- Holds a tachometer's stator and sensor board round a motor's shaft. Both must turn together for timing and then be locked. Datum: floor of the seat in the motor's rear shield, rearward positive.
- Seat: 98 mm across, 2.3 mm deep. In front of it the shield leaves 93 mm across, 18.7 mm deep.
- Four M4 screws with 12 mm washers on a 105 mm circle lock the piece to the shield's face.
- Stator stack: 84.94 mm across, from −8.7 to −0.7, glued in from the front. It has a 2.1 mm index hole at radius 40.5, to lie 30° clockwise from one of the board's screws, seen from the rear. Its winding reaches +8.3 within radius 35.5.
- Sensor board: 92 mm across, front face at +11.3, three M3 screws on an 84 mm circle.
- The gap to the turning magnet is 0.5 mm.
- 1,500 needed yearly.

The 0.5 mm gap asks for good centring, and the timing asks for a round piece that can turn. I turn it from aluminium tube, cutting the stator's bore and the centring rim in one chucking.

The rim is 97.96 mm across, 0.04 mm less than its seat. It is 2.5 mm thick in a seat 2.3 mm deep, so it stands 0.2 mm proud and the washers press on its edge, while their own outer edge rests on the shield. These edges lie 3.5 and 6 mm from the screw's middle, so the rim gets 6 / 9.5, about 63%, of each screw's pull. The washers overlap the rim by 2.5 mm. No slots are needed, and any angle can be set.

The body is 91 mm across and 22 mm long. Its 85 mm bore ends at a shoulder that sets the stack's place. Behind that the bore is 77 mm, 3 mm clear of the winding and with 7 mm of wall for the board's M3 threads.

A 2 mm dowel hole through the shoulder meets the stack's index hole. It fixes the teeth to the board's screws, so one adjustment times both.

CAD program (CadQuery, mm):

```python
"""Tacho carrier. z = 0 is its front face, 10.7 mm in front of the seat's floor; z points rearward."""

import math
import cadquery as cq

FLANGE_T = 16
HOUSING_L = 302
SHIELD_X = FLANGE_T + HOUSING_L
SHIELD_T = 7
COLLAR_L = 10
EDGE = 0.5  # chamfer of turned edges
SPIGOT_L = 7
SPIGOT_PLAY = 0.04
PITCH = {2.5: 0.45, 3: 0.5, 4: 0.7, 5: 0.8, 6: 1, 8: 1.25, 12: 1.5}
TACHO_X = 331
TACHO_L = 8
TACHO_D = 85
INDEX_D = 2
STACK_PIN_R = 40.5
STACK_PIN_ANGLE = 60
CARRIER_X, CARRIER_L, CARRIER_D, CARRIER_ROOM = 329, 22, 91, 77
CARRIER_RIM = 98
CARRIER_RIM_T = 2.5
CARRIER_SUNK = 2.3
BOARD_CIRCLE = 84
BOARD_SCREWS = (90, 210, 330)


def polar(radius, angle):
    return radius * math.cos(math.radians(angle)), radius * math.sin(math.radians(angle))


def turned(corners):
    """Half a section through the axis, from (radius, z) corners, revolved about z."""
    return cq.Workplane("XZ").polyline(corners).close().revolve(360, (0, 0), (0, 1))


def tap(d, thread, drilled):
    """A blind tapped hole that goes down from z = 0."""
    core = (d - PITCH[d]) / 2
    return turned([(0, 0), (d / 2, 0), (d / 2, -thread), (core, -thread), (core, -drilled), (0, -drilled - core * math.tan(math.radians(20)))])


COLLAR_END = SHIELD_T + COLLAR_L
SHIELD_END = COLLAR_END + SPIGOT_L


def stepped(steps):
    """The contour of turned steps, each with its lead-in."""
    return [p for d, a, b, (dr, dz) in steps for p in ((d / 2 - dr, a), (d / 2, a + math.copysign(dz, b - a)), (d / 2, b))]


CARRIER_RIM_Z = SHIELD_X + SHIELD_END - CARRIER_SUNK - CARRIER_X
CARRIER_FRONT = stepped([(CARRIER_D, 0, CARRIER_RIM_Z, (EDGE, EDGE)), (CARRIER_RIM - SPIGOT_PLAY, CARRIER_RIM_Z, CARRIER_RIM_Z + CARRIER_RIM_T, (0.3, 0.3))])
CARRIER_REAR = stepped([(CARRIER_D, CARRIER_L, CARRIER_RIM_Z + CARRIER_RIM_T, (EDGE, EDGE))])
CARRIER_BORE = [(TACHO_D / 2 + EDGE, 0), (TACHO_D / 2, 1), (TACHO_D / 2, TACHO_X + TACHO_L - CARRIER_X), (CARRIER_ROOM / 2, TACHO_X + TACHO_L - CARRIER_X), (CARRIER_ROOM / 2, CARRIER_L)]
CARRIER_TAP = (3, 7.5, 9.2)

board_tap = tap(*CARRIER_TAP).val()

result = (
    turned([*CARRIER_FRONT, *CARRIER_REAR[::-1], *CARRIER_BORE[::-1]])
    .copyWorkplane(cq.Workplane("XY", origin=(0, 0, CARRIER_L)))
    .pushPoints([polar(BOARD_CIRCLE / 2, a) for a in BOARD_SCREWS])
    .eachpoint(lambda loc: board_tap.moved(loc), combine="cut")
    .pushPoints([polar(STACK_PIN_R, STACK_PIN_ANGLE)])
    .hole(INDEX_D)
)
```
